Subject: the tilting head of a robot's wrist. Datum: where the tilt axis Y crosses the flange axis X, mm.

At Y −67 a ring gear bolts on: 59 pilot, eight M5 on 70. A lip seal runs round the head there, on a thin stainless sleeve pressed onto 105. Two mitre gears, 39 across, meet at X 0, Y −45. One turns on the tilt axis. The other's shaft runs forward at Y −45 in a needle bearing, 19 × 12, from X 30.5; its M4 end screw faces backward and is tightened last. At X 56 the flange housing bolts on: eight M4 on 95, two 4 mm dowels on 96. Behind it a 76 gear turns from X 43, and a 63 × 5 seal sits from X 36. Hoses pass along X through a 50 opening and must enter freely from behind. Oil inside, coolant mist outside. Peak tilting torque 120 N m. 2,000 yearly.

The two bolted faces stand at right angles, and the hoses need the corner behind the flange left open. So the head is an L: one domed cup about the tilt axis, one about the flange axis, joined at the side where the mitres meet.

It rides on the moving end of the arm, so I cast it in A356-T6. The shape is sand-cast with two simple round openings, then bored from three sides. The tilt side is bored 59 mm for 34 mm, which seats the ring gear, and two narrower steps behind it complete the room for both mitres. From the front come the 78 mm gear room, the 63 mm seal seat, the needle seat and the two dowel holes, all in one setting. The dowels place the flange housing, which carries the 76 mm gear, so the gears keep their centre distance. A 105 mm spigot is left standing on the tilt face for the lip seal's stainless sleeve, because the lip would wear a groove in bare aluminium.

The weak spot is the wall between the 48 mm step of the mitres' room and the 54 mm hose bore. It is only 1.5 mm at its thinnest, with oil on one side, and sand-cast metal can seep there. So each casting is impregnated with resin under vacuum after boring, which fills the pores that the cutters open, and is then leak-tested with air from the oil side. One that still seeps is impregnated again or scrapped.

The mitre's screw can only be reached along its own shaft. An M10 port through the back of the dome lets its 7 mm head and the driver in, and a plug closes it.

CAD program (FreeCAD, mm):

```python
"""Tilting housing."""

import math
import FreeCAD as App
import Part
from FreeCAD import Vector

FRONT, BACK, LEFT, RIGHT, UP = (Vector(*v) for v in ((1, 0, 0), (-1, 0, 0), (0, 1, 0), (0, -1, 0), (0, 0, 1)))


def spot(at, axis):
    """The placement at a point, with its Z along the axis."""
    across = LEFT if abs(axis.x) > 0.9 else FRONT
    return App.Placement(at, App.Rotation(across, axis.cross(across), axis, "ZXY"))


def on(axis, level, points):
    """Points on a face that is square to the axis: (y, z) across X, (x, z) across Y, (x, y) across Z."""
    k = [abs(c) for c in axis].index(1)
    return [Vector(*p[:k], level, *p[k:2]) for p in points]


def circle(d, count, phase=0, centre=(0, 0)):
    turns = [math.radians(phase + 360 * k / count) for k in range(count)]
    return [(centre[0] + d / 2 * math.cos(t), centre[1] + d / 2 * math.sin(t)) for t in turns]


def oblong(u0, v0, u1, v1, r=0):
    """An outline is a list of corners (u, v, radius)."""
    return [(u0, v0, r), (u1, v0, r), (u1, v1, r), (u0, v1, r)]


PITCH = {3: 0.5, 4: 0.7, 5: 0.8, 6: 1, 8: 1.25, 10: 1.5, 12: 1.75, 16: 2, 20: 1.5}
DRAFT = 1.5
LEAD_IN = 0.5
J6_MODULE = 1.25
J6_PINION = 13
J6_WHEEL = 59
MITRE_PORT = -42
HK1312_BORE, HK1312_OUTSIDE, HK1312_WIDE = 13, 19, 12
NEEDLE_FIT = 0.03  # needle bearings are pressed into seats so much under size
CASE_INNER = -67
J5_RING_BOLTS = circle(70, 8, 22.5)
J6_RING_BOLTS = circle(95, 8, 22.5)
HEAD_DOWELS = circle(96, 2, 90)
BEVEL_Y = -J6_MODULE * (J6_PINION + J6_WHEEL) / 2
MITRE_ROOM = 59
NEEDLE_SEAT = 30.5
HEAD_SPLIT = 56
J6_SEAL = 36
GEAR_FLOOR = NEEDLE_SEAT + HK1312_WIDE


def corners(outline, inset=0):
    """Each corner of an outline, moved inward, as the start, middle and end of its arc."""
    points = [Vector(p[0], p[1], 0) for p in outline]
    hand = math.copysign(1, sum(a.cross(b).z for a, b in zip(points, points[1:] + points[:1])))
    arcs = []
    for k, p in enumerate(points):
        a = (p - points[k - 1]).normalize()
        b = (points[(k + 1) % len(points)] - p).normalize()
        turn = math.atan2(a.cross(b).z, a.dot(b)) * hand
        inward = UP.cross(a + b).normalize() * hand
        middle = p + inward * (inset / math.cos(turn / 2))
        r = max(outline[k][2] - math.copysign(1, turn) * inset, 1) if outline[k][2] else 0
        reach = r * abs(math.tan(turn / 2))
        sag = math.copysign(r / math.cos(turn / 2) - r, turn)
        arcs.append([(q.x, q.y) for q in (middle - a * reach, middle + inward * sag, middle + b * reach)])
    return arcs


def sketch(axis, level, outline, inset=0):
    arcs = [on(axis, level, arc) for arc in corners(outline, inset)]
    edges = []
    for arc, following in zip(arcs, arcs[1:] + arcs[:1]):
        if (arc[0] - arc[2]).Length > 1e-6:
            edges.append(Part.Arc(*arc).toShape())
        if (arc[2] - following[0]).Length > 1e-6:
            edges.append(Part.LineSegment(arc[2], following[0]).toShape())
    return Part.Wire(edges)


def ridged(outline, reach, edge):
    """A block that tapers up and down from its parting at Z = 0, with rounded end edges."""
    inset = math.tan(math.radians(DRAFT)) * reach
    block = Part.makeLoft([
        sketch(UP, -reach, outline, inset),
        sketch(UP, 0, outline),
        sketch(UP, reach, outline, inset),
    ], True, True)
    return block.makeFillet(edge, [e for e in block.Edges if abs(e.CenterOfMass.z) > reach - 0.01])


def spun(at, axis, profile):
    """A body of revolution from corners (radius, height) or (radius, height, corner radius)."""
    wire = sketch(LEFT, 0, [(*p, 0)[:3] for p in profile])
    body = Part.Face(wire).revolve(Vector(0, 0, 0), UP, 360)
    body.Placement = spot(at, axis)
    return body


def rod(at, axis, d, low, high):
    return spun(at, axis, oblong(0, low, d / 2, high))


def sink(points, axis, profile):
    """Round forms to cut into a face at each point. The axis points out of the face."""
    return [spun(p, axis, profile) for p in points]


def drill(points, axis, d, depth):
    return sink(points, axis, [(0, 1), (d / 2, 1), (d / 2, -depth), (0, -depth - d / 2 * math.tan(math.radians(20)))])


def tap(points, axis, m, depth):
    pitch = PITCH[m]
    return drill(points, axis, round(m - pitch, 1), depth + 2 * pitch) + sink(points, axis, oblong(0, -depth, m / 2, 1))


def ream(points, axis, d, depth, under=1):
    return drill(points, axis, d - 0.2, depth + under) + sink(points, axis, oblong(0, -depth, d / 2, 1))


def bore(points, axis, d, depth, above=0):
    """A flat-bottomed recess; above: what is cleared over the face too."""
    return sink(points, axis, oblong(0, -depth, d / 2, above))


def seat(points, axis, d, depth):
    """An H7 bore with its lead-in, for a bearing, seal or pilot."""
    return sink(points, axis, [(0, 0), (d / 2 + LEAD_IN, 0), (d / 2, -LEAD_IN), (d / 2, -depth), (0, -depth)])


def spigot(points, axis, d, high, clear, lead=LEAD_IN):
    """Leaves a round spigot standing, with its lead-in, and clears the face round it."""
    return sink(points, axis, [(d / 2 - lead, 0), (clear / 2, 0), (clear / 2, -high), (d / 2, -high), (d / 2, -LEAD_IN)])


ORIGIN, CENTRE = Vector(0, 0, 0), [(0, 0)]


def tilting_housing_skin():
    skin = spun(ORIGIN, RIGHT, [(0, 19.5), (34, 23, 8), (51, 50, 10), (55, 61), (55, -CASE_INNER), (0, -CASE_INNER)])
    skin = skin.fuse(spun(ORIGIN, FRONT, [(0, 22.5), (40, 26, 6), (59, 38, 8), (59, HEAD_SPLIT), (0, HEAD_SPLIT)])).removeSplitter()
    skin = skin.fuse(ridged([(14, -58.5, 7), (54, -58.5, 10), (54, -30, 7), (14, -34, 7)], 33, 5))
    return skin.removeSplitter()


def tilting_housing_room():
    return [rod(ORIGIN, FRONT, 42, 18, 70), rod(ORIGIN, RIGHT, 40, 32, 80)]


shaft = [(BEVEL_Y, 0)]
housing = tilting_housing_skin()
cuts = tilting_housing_room()
cuts += spigot(on(RIGHT, CASE_INNER, CENTRE), RIGHT, 105, 7, 130)
cuts += seat(on(RIGHT, CASE_INNER, CENTRE), RIGHT, MITRE_ROOM, 34)
cuts += bore(on(RIGHT, CASE_INNER + 34, CENTRE), RIGHT, 48, 4.5)  # 1.5 mm from the hose bore: the bored casting is impregnated, then leak-tested
cuts += bore(on(RIGHT, CASE_INNER + 38.5, CENTRE), RIGHT, 42, 3.7)
cuts += tap(on(RIGHT, CASE_INNER, J5_RING_BOLTS), RIGHT, 5, 14)
cuts += bore(on(FRONT, HEAD_SPLIT, shaft), FRONT, 22, HEAD_SPLIT - GEAR_FLOOR)
cuts += bore(on(FRONT, HEAD_SPLIT, CENTRE), FRONT, 78, HEAD_SPLIT - GEAR_FLOOR)
cuts += seat(on(FRONT, GEAR_FLOOR, CENTRE), FRONT, 63, GEAR_FLOOR - J6_SEAL + 2)
cuts += bore(on(FRONT, J6_SEAL - 2, CENTRE), FRONT, 54, 10.5)
cuts += seat(on(FRONT, GEAR_FLOOR, shaft), FRONT, HK1312_OUTSIDE - NEEDLE_FIT, HK1312_WIDE)
cuts += bore(on(FRONT, NEEDLE_SEAT, shaft), FRONT, HK1312_BORE + 2, 4)
cuts += tap(on(FRONT, HEAD_SPLIT, J6_RING_BOLTS), FRONT, 4, 11)
cuts += ream(on(FRONT, HEAD_SPLIT, HEAD_DOWELS), FRONT, 4, 6)
cuts += bore(on(BACK, MITRE_PORT, shaft), BACK, 16, 0, above=12)  # port for the mitre's screw
cuts += tap(on(BACK, MITRE_PORT, shaft), BACK, 10, 17)
for tool in cuts:
    housing = housing.cut(tool)

result = housing.removeSplitter()
Part.show(result)
```
